Over the robot's left wheel and its swing arm goes a housing that keeps dirt out, holds the arm's pivots down and anchors its spring. Origin on the floor under the robot's centre; x left, y rearward, z up.

- Chassis: floor at z 26; bosses for 2.9 mm screws, tops at z 32, at (104.5, −71.5), (96.5, 8), (151.5, 8).
- Pivots at y −48.1, z 42.1, in half saddles: 28.2 mm across at x 101–103, 8 mm at x 145–147.
- Tyre 70 × 22, centred on (116, 6, 35) when up; it drops 30 mm.
- Arm's case, up to z 57.9, must rest there under 18 N.
- Lever, 11 mm wide, x 140.6–142.6, tip at y −57.8, z 73.7; stop it after 35.3° rearward.
- Spring, 8 mm across, 10 N, from that tip to (136.3, 32, 73.7).
- Microswitch, holes 6.5 apart, behind the lever.

Deck above: z 79.9, or 84 beyond x 127. 200,000 a year.

Two hoods in one ABS moulding follow what is under them: a tall one for the tyre and a low one for the arm, with 2 mm walls. The tall one leaves 2 mm over the raised tyre. The low one's ceiling is at z 57.9, so the arm rests against it and the roof takes the 18 N.

Notches in both sides come down over the pivots with 0.15 mm of clearance and close the chassis's saddles. Their edges lean by 3.5°, so the mould can shut there without a slide.

The lever passes through a slot whose rear end, at y −36.5, is the stop. Behind it two pegs locate the switch.

The spring's post is 4.8 mm across at its top. A rib on the side of the pull reaches up to z 69, so only 4.6 mm of lever is left: 10 × 4.6 / 11.9 = 4 MPa, low enough for ABS under a lasting load. Hollow feet fit over the chassis's bosses.

The model, in CadQuery:

```python
"""Left wheel housing."""

import math
import cadquery as cq

SIDES = (1, -1)
WALL = 2
DRAFT = 0.6
SHUT_OFF = 3.5  # the lean of edges where the halves of a mould shut on each other
INNER_R, OUTER_R = 0.9, 2.4  # where two walls meet
LARGE, SMALL = 2.9, 2.2  # thread-forming screws
BOSS_R = {LARGE: 3.1, SMALL: 2.4}
PILOT_R = {LARGE: 1.15, SMALL: 0.9}
CLEAR_R = {LARGE: 1.7, SMALL: 1.3}
FLOOR = 26
FINE, MEDIUM, COARSE = 0.5, 0.6, 0.8  # modules
PINION, FIRST, SECOND = 12, 40, 44  # teeth
WHEEL_TEETH = 50
FIRST_SPAN, SECOND_SPAN = FINE * (PINION + FIRST) / 2, MEDIUM * (PINION + SECOND) / 2
WHEEL_Y = 6
TYRE_R = 35
ARM_SLANT = 7.5
ARM_DROP = 35.3
ARM_END_R = 22.9
JOURNAL_R = 14.1
TRUNNION_R = 4
LEVER_L, LEVER_W, LEVER_LEAN = 33, 11, 17
HOOD_IN, HOOD_STEP, HOOD_OUT, HOOD_FRONT, HOOD_REAR, HOOD_SHORT, HOOD_TOP = 101, 131.4, 147, -67, 46, 38, 74
HOOD_SCREWS = [(104.5, -71.5), (96.5, 8), (151.5, 8)]
SPRING_X = 136.3
SPRING_POST_Y = 32
SPRING_R = 4
SHORT_POST = 32


def polar(r, angle, about=(0, 0)):
    return about[0] + r * math.cos(math.radians(angle)), about[1] + r * math.sin(math.radians(angle))


def lean(height, angle=SHUT_OFF):
    return height * math.tan(math.radians(angle))


def rect(x0, x1, y0, y1, z):
    """A rectangle at height z, ready to extrude."""
    return cq.Workplane("XY", origin=((x0 + x1) / 2, (y0 + y1) / 2, z)).rect(x1 - x0, y1 - y0)


def discs(r, places, z):
    return cq.Workplane("XY", origin=(0, 0, z)).pushPoints(places).circle(r)


def cones(r, places, start, end, draft=DRAFT):
    """Round pins of radius r at height start, narrowing by the draft toward end."""
    height = abs(end - start)
    way = cq.Vector(0, 0, math.copysign(1, end - start))
    cone = cq.Solid.makeCone(r, r - lean(height, draft), height, cq.Vector(0, 0, start), way)
    return cq.Workplane("XY").pushPoints(places).eachpoint(lambda loc: cone.moved(loc), True)


def gear_train(output_teeth):
    """Output, second cluster, first cluster and motor, in a gearbox's plan: in line."""
    last = COARSE * (PINION + output_teeth) / 2
    return [(0, 0), (last, 0), (last + SECOND_SPAN, 0), (last + SECOND_SPAN + FIRST_SPAN, 0)]


WHEEL_TRAIN = gear_train(WHEEL_TEETH)
PIVOT_Y, PIVOT_Z = polar(WHEEL_TRAIN[3][0], 180 - ARM_SLANT, (WHEEL_Y, TYRE_R))
LEVER_TIP = polar(LEVER_L, 90 + LEVER_LEAN, (PIVOT_Y, PIVOT_Z))
ARM_ROOF = TYRE_R + ARM_END_R
LEVER_STOP = PIVOT_Y + (ARM_ROOF + WALL - PIVOT_Z) * math.tan(math.radians(ARM_DROP - LEVER_LEAN)) + LEVER_W / 2 / math.cos(math.radians(ARM_DROP - LEVER_LEAN))
SPRING_POST_TOP = LEVER_TIP[1] + SPRING_R + 0.1
DROP_SWITCH_AT = (138.1, LEVER_STOP + 7.3)


def journal_notch(x, way, r):
    """It comes down over the chassis's saddle, and holds one of the arm's two pivots."""
    foot = WALL + lean(PIVOT_Z - FLOOR)
    past = 0.3 + lean(PIVOT_Z + JOURNAL_R - FLOOR)
    between = rect(HOOD_IN - past, HOOD_OUT + past, -90, 0, FLOOR).extrude(HOOD_TOP - FLOOR, taper=SHUT_OFF)
    return (
        cq.Workplane("YZ", origin=(x, 0, 0))
        .moveTo(PIVOT_Y - r - foot, FLOOR)
        .lineTo(PIVOT_Y + r + foot, FLOOR)
        .lineTo(PIVOT_Y + r + WALL, PIVOT_Z)
        .lineTo(PIVOT_Y + r + 0.15, PIVOT_Z)
        .threePointArc((PIVOT_Y, PIVOT_Z + r + 0.15), (PIVOT_Y - r - 0.15, PIVOT_Z))
        .lineTo(PIVOT_Y - r - WALL, PIVOT_Z)
        .close()
        .extrude(way * (WALL + past + 1.2))
        .intersect(between)
    )


def hoods(inset):
    r, roof = INNER_R if inset else OUTER_R, ARM_ROOF + WALL - inset

    # sketch in y and z
    front = (HOOD_FRONT + inset + 0.4, roof)
    crown = (-24 + inset / 2, HOOD_TOP - inset)
    rear = (HOOD_REAR - inset - 0.5, HOOD_TOP - inset)
    start = (HOOD_FRONT + inset, FLOOR)
    side_view = cq.Sketch().polygon([start, front, crown, rear, (HOOD_REAR - inset, FLOOR), start])
    for corner, corner_r in ((front, 3), (crown, 20), (rear, TYRE_R + 4 - inset)):
        side_view = side_view.reset().vertices(cq.selectors.NearestToPointSelector((*corner, 0))).fillet(corner_r)
    side_view = side_view.reset()

    wheel = (
        rect(HOOD_IN + inset, HOOD_STEP - inset, -90, 90, FLOOR)
        .extrude(HOOD_TOP - FLOOR, taper=0.5)
        .intersect(cq.Workplane("YZ", origin=(90, 0, 0)).placeSketch(side_view).extrude(60))
        .faces("<X or >X")
        .edges()
        .edges("not <Z")
        .fillet(r)
    )

    x0, x1, y0, y1 = HOOD_IN + 8, HOOD_OUT - inset, HOOD_FRONT + inset, HOOD_SHORT - inset
    plan = cq.Sketch().rect(x1 - x0, y1 - y0).vertices().fillet(4 - inset).reset()
    arm = (
        cq.Workplane("XY", origin=((x0 + x1) / 2, (y0 + y1) / 2, FLOOR))
        .placeSketch(plan)
        .extrude(roof - FLOOR, taper=0.5)
        .faces(">Z")
        .edges()
        .fillet(r)
    )
    return wheel.union(arm)


post = (SPRING_X, SPRING_POST_Y)
roof_top = ARM_ROOF + WALL
post_height = SPRING_POST_TOP - roof_top

housing = hoods(0)

# hollow feet that sit over the chassis's short bosses and take a screw
housing = (
    housing.union(cones(5.3, HOOD_SCREWS, FLOOR, SHORT_POST + WALL))
    .cut(cones(3.5, HOOD_SCREWS, FLOOR, SHORT_POST))
    .cut(discs(CLEAR_R[LARGE], HOOD_SCREWS, SHORT_POST).extrude(WALL))
)

housing = (
    housing.cut(hoods(WALL))
    .cut(journal_notch(HOOD_IN + WALL + 1.2, -1, JOURNAL_R))
    .cut(journal_notch(HOOD_OUT - WALL - 1.2, 1, TRUNNION_R))
)

# its rear end stops the drop
housing = housing.cut(
    rect(HOOD_STEP + 0.6, HOOD_OUT - WALL - 1.4, HOOD_FRONT + 3, LEVER_STOP, ARM_ROOF - INNER_R).extrude(WALL + INNER_R)
)

# spring post, with a rib and a blind pilot hole
housing = (
    housing.union(
        rect(SPRING_X - 0.8, SPRING_X + 0.8, SPRING_POST_Y - 10, SPRING_POST_Y, roof_top)
        .extrude(LEVER_TIP[1] - SPRING_R - 0.6 - roof_top, taper=DRAFT)
    )
    .union(cones(BOSS_R[SMALL] + lean(post_height, DRAFT), [post], roof_top, SPRING_POST_TOP))
    .cut(cones(PILOT_R[SMALL], [post], SPRING_POST_TOP, SPRING_POST_TOP - 14))
)

# drop switch pins
housing = housing.union(
    discs(0.95, [(DROP_SWITCH_AT[0] + s * 3.25, DROP_SWITCH_AT[1]) for s in SIDES], roof_top).extrude(3)
)

result = housing
```
